- Lower rear cover of a robot's cabinet, carrying a fan, loudspeaker, main switch and charging socket.
- Datum: middle of the rear face's lower edge, x across, z up (mm).
- Cabinet outline 350 x 380, corners R12. The cover stands on a base plate; the next one starts at z 112. It meets a front cover at half depth.
- Frame rails lie 173 from the middle on both flanks, with M4 nuts 160 forward of the rear face at z 56 and 96.
- Two aluminium angles, 20 x 15 x 2 and 296 long, get glued across the inside of the rear face to stiffen it, at z 3 to 18 and z 94 to 109. Their 20 mm legs point inward.
- Fan: 57 opening, centre (0, 56), M4 at ±25. Loudspeaker: centre (−60, 56), M4 at ±21.
- Switch: M22 barrel, 20 across two flats, at (90, 73). Socket: M16, 14.6 across flats, at (−104, 73). Both get twisted in use.
- People touch and shove it, up to 200 N.
- 100 a year; too large for the shop's tumbler.

One U-shaped piece covers the rear and half of each flank, so no joint shows at the corners. I use 2 mm 5052-H32 sheet, which takes the bends: 10 mm inside radius, 12 mm outside. Every opening is laser cut while the blank is flat.

The fan breathes through seven slots, each 4 mm wide, that fill a circle. They open about 1,250 mm², half of the fan's 57 mm opening, and keep fingers out. Five more slots serve the loudspeaker.

The switch and socket holes have flats with 0.2 mm of play, so twisting a knob or plug can't turn the barrel and loosen its nut.

The flanks stop 0.25 mm short of half depth, which gives a 0.5 mm seam with the front cover. Two 4.5 mm holes per flank meet the rail nuts. The cut edges are brushed to a 0.3 mm break before bending, since the piece can't be tumbled. How far it gives under 200 N, with both angles glued in, is to be tested.

The model, in CadQuery:

```python
"""Rear band.

The origin is the cabinet's middle, level with the cover's lower edge: the rear face is y = 190, and x runs to the left as seen from behind.
The heights in BAND_RAILS, PORT_Z, SWITCH_AT and CHARGE_AT count from the floor, 209 below that edge.
"""

import math
import cadquery as cq

SIDES = (1, -1)
CLEAR = {3: 3.4, 4: 4.5, 5: 5.5, 6: 6.6, 8: 9}
EDGE_BREAK = 0.3  # brushed on to the cut edges of large sheet pieces that a hand meets


def grid(x, y, about=(0, 0)):
    """Four points, x and y to each side of a centre."""
    return [(about[0] + i * x, about[1] + j * y) for j in (-1, 1) for i in SIDES]


CAB_W, CAB_R = 350, 12
CAB_L = 380  # depth
PLINTH_Z = 197
PLINTH_T = 12
BAND_H = 112
BAND_Z = PLINTH_Z + PLINTH_T
SKIN_T = 2
SEAM = 0.5
BAND_RAILS = (265, 305)
SKIN_SCREW_Y = 30
STOP_HOLE = 22.3
PORT_Z, FAN_X, SPEAKER_X, CHARGE_HOLE = 265, 0, -60, 16.2
SWITCH_AT, CHARGE_AT = (90, 282), (-104, 282)
BARREL_FLATS, FLAT_PLAY = {22: 20, 16: 14.6}, 0.2  # by thread: what is twisted in use has two flats, and so has its hole
FAN_SCREWS, SPEAKER_SCREWS = grid(25, 25, (FAN_X, PORT_Z)), grid(21, 21, (SPEAKER_X, PORT_Z))
GRILLE_SLOT, GRILLE_PITCH = 4, 7


def rounded_block(inset):
    """The cabinet's rear half as a block with rounded rear corners, its flanks and rear face set in by this much."""
    return (
        cq.Workplane("XY", origin=(0, SEAM / 2, 0))
        .box(CAB_W - 2 * inset, (CAB_L - SEAM) / 2 - inset, BAND_H, centered=(True, False, False))
        .edges("|Z and >Y")
        .fillet(CAB_R - inset)
    )


def rear_face(z):
    """The rear face as a workplane with the product's x and z, for a cover that begins at z."""
    return cq.Workplane("XZ", origin=(0, CAB_L / 2, -z))


def flatted(point, d, across):
    """A cutter for a round hole with two flats in the rear face."""
    barrel = rear_face(BAND_Z).center(*point).circle(d / 2).extrude(SKIN_T)
    return barrel.intersect(rear_face(BAND_Z).center(*point).rect(2 * d, across).extrude(SKIN_T))


band = rounded_block(0).cut(rounded_block(SKIN_T))

for x, radius, rows in ((FAN_X, 27, 3), (SPEAKER_X, 20, 2)):
    for row in range(-rows, rows + 1):
        length = round(2 * math.sqrt(radius**2 - (row * GRILLE_PITCH) ** 2))
        slot = rear_face(BAND_Z).center(x, PORT_Z + row * GRILLE_PITCH).slot2D(length, GRILLE_SLOT)
        band = band.cut(slot.extrude(SKIN_T))

for point, d, barrel in ((SWITCH_AT, STOP_HOLE, 22), (CHARGE_AT, CHARGE_HOLE, 16)):
    band = band.cut(flatted(point, d, BARREL_FLATS[barrel] + FLAT_PLAY))

# the cut edges on both sides of the sheet, without the bend lines and the short edges across its thickness
band = (
    band.edges("(not |Z) or <Y")
    .filter(lambda edge: edge.Length() > 1.5 * SKIN_T)
    .chamfer(EDGE_BREAK)
)

# round holes are drawn plain
rear_screws = (
    rear_face(BAND_Z)
    .pushPoints(FAN_SCREWS + SPEAKER_SCREWS)
    .circle(CLEAR[4] / 2)
    .extrude(SKIN_T)
)
flank_screws = (
    cq.Workplane("YZ", origin=(-CAB_W / 2, 0, -BAND_Z))
    .pushPoints([(SKIN_SCREW_Y, z) for z in BAND_RAILS])
    .circle(CLEAR[4] / 2)
    .extrude(CAB_W)
)

result = band.cut(rear_screws).cut(flank_screws)
```
